In a robot's camera head, this part carries the camera's tilt drive above a flat tray. Measure from the head's pan axis on the tray's top face: forward, left, up. The tilt axis runs sideways, 90 mm forward and 68 up. The drive's bearing housing bolts to a face 27 mm left, with M4 screws 14 mm ahead of that axis and 34 behind it, 12 above and below. The camera's 38 mm flange turns on the other side, its face 23 mm left, on a 17.8 mm spindle. M4 screws come up through the tray 65 and 40 mm forward, 56 left. The tray ends 80 mm forward; beyond it the hood's lower edge rises from 15 mm up at 96 forward to 76 up at 147. Peak torque is 6 N m. It is sheltered from rain; 30 are needed a year.

An upright face and a foot call for a simple angle: 3 mm 5052-H32, laser cut and folded once with a 4 mm inner radius.

The upright is 80 mm long, from 30 to 110 mm forward, and 88 mm high. It has a 21 mm hole for the spindle. Its inner face is 24 mm left, only 1 mm from the turning flange, and the front screws lie within the flange's sweep. All four are therefore countersunk from that side.

The foot turns left, away from the camera, and carries pressed-in M4 nuts, so the screws go in from below the tray. The foot stops 78 mm forward, on the tray. Ahead of that the upright is cut away below 38 mm, which keeps its corner above the hood's rising edge. The two foot screws, 25 mm apart, take the peak torque as 6 / 0.025 = 240 N each.

The part in CadQuery (millimetres):

```python
"""Tilt bracket. The origin lies on the pan axis at the tray's underside, 2 mm below the brief's datum; x runs backward, y to the right, z up."""

import cadquery as cq

CLEAR = {3: 3.4, 4: 4.5, 5: 5.5, 6: 6.6, 8: 9, 10: 11}
CLINCH = {4: (5.4, 7.9, 2), 5: (6.4, 8.7, 2), 6: (8.75, 11, 4)}  # hole, body, height
GEARMOTOR_HOLES = [(x, y) for x in (-14, 34) for y in (-12, 12)]
TRAY_ENDS = (-80, 148)
TRAY_T = 2
TILT_AT = (-90, -27, 70)
TILT_T = 3
TILT_FEET = [(-65, -56), (-40, -56)]
BEND_R = 4  # inner radius

x, y, z = TILT_AT
foot_top = TRAY_T + TILT_T

# The section of bent sheet
bracket = (
    cq.Workplane("YZ", origin=(x - 20, 0, 0))
    .moveTo(y - 40, TRAY_T)
    .lineTo(y - BEND_R, TRAY_T)
    .tangentArcPoint((y + TILT_T, foot_top + BEND_R), relative=False)
    .lineTo(y + TILT_T, z + 20)
    .lineTo(y, z + 20)
    .lineTo(y, foot_top + BEND_R)
    .tangentArcPoint((y - BEND_R, foot_top), relative=False)
    .lineTo(y - 40, foot_top)
    .close()
    .extrude(80)
)

# stays within the hood's chin
bracket = bracket.cut(
    cq.Workplane("XY", origin=(x - 20, y - 40, 0))
    .box(TRAY_ENDS[0] + 2 - (x - 20), 40 + TILT_T, 40, centered=False)
)

# Gearmotor boss, and clearance holes for ISO 10642 heads
seat = cq.Workplane("ZX", origin=(x, y + TILT_T, z))
bracket = (
    bracket.copyWorkplane(seat)
    .hole(21, TILT_T)
    .copyWorkplane(seat)
    .pushPoints([(v, u) for u, v in GEARMOTOR_HOLES])
    .cskHole(CLEAR[4], 2 * 1.12 * 4, 90, depth=TILT_T)
)

bracket = (
    bracket.copyWorkplane(cq.Workplane("XY", origin=(0, 0, foot_top)))
    .pushPoints(TILT_FEET)
    .hole(CLINCH[4][0], TILT_T)
)

result = bracket
```
